This part carries the padded table of a cap press above the deck and lets it slide. The cap's rim must pass below the table, from the front.

Datum: deck surface under the press's centre line; x to the rear, z up, in mm.
- Table seat at z 121. An M6 stud at x −15 and a 6 mm dowel at x −38 hang from it; both must slide 12 forward.
- Deck: 6 mm dowels, 4 proud, at x 4 and 86; an M6 clamping knob at x 43. The part slides from 27 forward to 12 back.
- A console stands behind x 140.
- A cap tensioner pivots on an 8 mm axle at x −39, z 35, with M4 threads at y ±18. Its arms leave 64 of width. Its spring hooks to an M4 eye, ring centre at x −20, z 77.
- Thrust: 540 N in use, 1700 N at most, downward at x = 0 as drawn. The heat plate is 104 long and the table's pad 90, both centred there.
- 400 a year.

A Z in side view leaves the space under the table open and still brings its foot back beneath the load. I bend it from one S355 plate, 6 mm thick and 62 mm wide, laser cut and powder coated. That leaves 1 mm at each side for the tensioner's arms.

The lower bend stands 39 mm ahead of the load. With the part slid fully forward, the heat plate covers the pad only from x −52 to 18, so the load moves to x −17 and the bend stands 66 − 17 = 49 mm ahead of it: 1700 × 49 / 372 = 224 MPa, about 260 on the inside of the curve. That is within S355's 355 MPa; S235 would yield. The bends have a 12 mm inside radius, twice the thickness.

One lower slot takes both dowels and the knob. It is 6.2 mm wide and 121 mm between end centres: the dowels' 82 mm plus 39 mm of travel. The upper slot is 35 mm, the pins' 23 mm plus 12 mm. Both are masked from the powder, which would take up most of the dowels' 0.2 mm of play.

The web leans at 54° and has two 4.5 mm holes for the axle's screws and an M4 thread for the eye. I have the two holes drilled after bending, not laser cut with the rest: their edges lie under 3 mm from the lower bend, which would pull them oval. The load meets the top flat at its rear edge, and falls 9 mm behind it with the part slid fully forward, so the table's clamp must be tight.

CAD program (CadQuery, mm):

```python
"""Support. The brief's datum lies at x -206, z 47 here."""

from math import asin, cos, degrees, radians, sin
import cadquery as cq


def polar(start, length, angle):
    return start[0] + length * cos(radians(angle)), start[1] + length * sin(radians(angle))


def at(point, y=0):
    """A point of the side view (x, z), at y."""
    return point[0], y, point[1]


CLEAR = {3: 3.4, 4: 4.5, 6: 6.6}
DECK = 47
ARM_PIVOT = (30, 234)
HEAD_X, CROWN = -236, -8
TABLE_R = 68
TABLE_W = 120
TABLE_SIDE = 14
PAD_T = 10
PAD_SQUEEZE = 2
TABLE_X, TABLE_STUD_X, TABLE_DOWEL_X, TABLE_SLIDE = ARM_PIVOT[0] + HEAD_X, -15, -38, (-12, 0)  # slid back, it is centred under the head
TABLE_AXIS = ARM_PIVOT[1] + CROWN + PAD_SQUEEZE - PAD_T - TABLE_R
TABLE_ARC = degrees(asin(TABLE_W / 2 / TABLE_R))
TABLE_Z = TABLE_AXIS + TABLE_R * cos(radians(TABLE_ARC)) - TABLE_SIDE
SUPPORT_W, SUPPORT_T, SUPPORT_SLANT = 62, 6, 54
BEND_R = 12
SUPPORT_REAR, SUPPORT_HEEL, SUPPORT_FRONT = -82, -230, -264
SUPPORT_SLOT, SLOT_D = (-214, -93), 6.2
TABLE_SLOT = (TABLE_X + TABLE_DOWEL_X + TABLE_SLIDE[0], TABLE_X + TABLE_STUD_X + TABLE_SLIDE[1])
LOW_BEND = (SUPPORT_HEEL, DECK + SUPPORT_T + BEND_R)
WEB_START = polar(LOW_BEND, SUPPORT_T + BEND_R, SUPPORT_SLANT + 90)
WEB_L = (TABLE_Z - SUPPORT_T - BEND_R - WEB_START[1] - BEND_R * cos(radians(SUPPORT_SLANT))) / sin(radians(SUPPORT_SLANT))
WEB_END = polar(WEB_START, WEB_L, SUPPORT_SLANT)
HIGH_BEND = polar(WEB_END, BEND_R, SUPPORT_SLANT + 90)
WEB = cq.Plane(
    origin=at(WEB_START),
    xDir=at(polar((0, 0), 1, SUPPORT_SLANT)),
    normal=at(polar((0, 0), 1, SUPPORT_SLANT + 90)),
)
AXLE_UP = 5
AXLE_SCREWS = (-18, 18)
WEB_EYE_UP = 50

outer = BEND_R + SUPPORT_T
low_mid = 180 + SUPPORT_SLANT / 2  # halfway round each bend
high_mid = SUPPORT_SLANT / 2

support = (
    cq.Workplane("XZ")
    .moveTo(SUPPORT_REAR, DECK)
    .lineTo(LOW_BEND[0], DECK)
    .threePointArc(polar(LOW_BEND, outer, low_mid), WEB_START)
    .lineTo(*WEB_END)
    .threePointArc(polar(HIGH_BEND, BEND_R, high_mid), (HIGH_BEND[0], TABLE_Z - SUPPORT_T))
    .lineTo(SUPPORT_FRONT, TABLE_Z - SUPPORT_T)
    .lineTo(SUPPORT_FRONT, TABLE_Z)
    .lineTo(HIGH_BEND[0], TABLE_Z)
    .threePointArc(polar(HIGH_BEND, outer, high_mid), polar(HIGH_BEND, outer, SUPPORT_SLANT - 90))
    .lineTo(*polar(LOW_BEND, BEND_R, SUPPORT_SLANT + 90))
    .threePointArc(polar(LOW_BEND, BEND_R, low_mid), (LOW_BEND[0], DECK + SUPPORT_T))
    .lineTo(SUPPORT_REAR, DECK + SUPPORT_T)
    .close()
    .extrude(SUPPORT_W / 2, both=True)
)

for (front, rear), z in ((SUPPORT_SLOT, DECK), (TABLE_SLOT, TABLE_Z - SUPPORT_T)):  # masked from the powder
    support = support.cut(
        cq.Workplane("XY", origin=((front + rear) / 2, 0, z))
        .slot2D(rear - front + SLOT_D, SLOT_D)
        .extrude(SUPPORT_T)
    )

support = (
    support.copyWorkplane(cq.Workplane(WEB))
    .pushPoints([(AXLE_UP, y) for y in AXLE_SCREWS])  # drilled after bending
    .hole(CLEAR[4], SUPPORT_T + 1)
    .pushPoints([(WEB_EYE_UP, 0)])
    .hole(4, SUPPORT_T + 1)
)

result = support
```
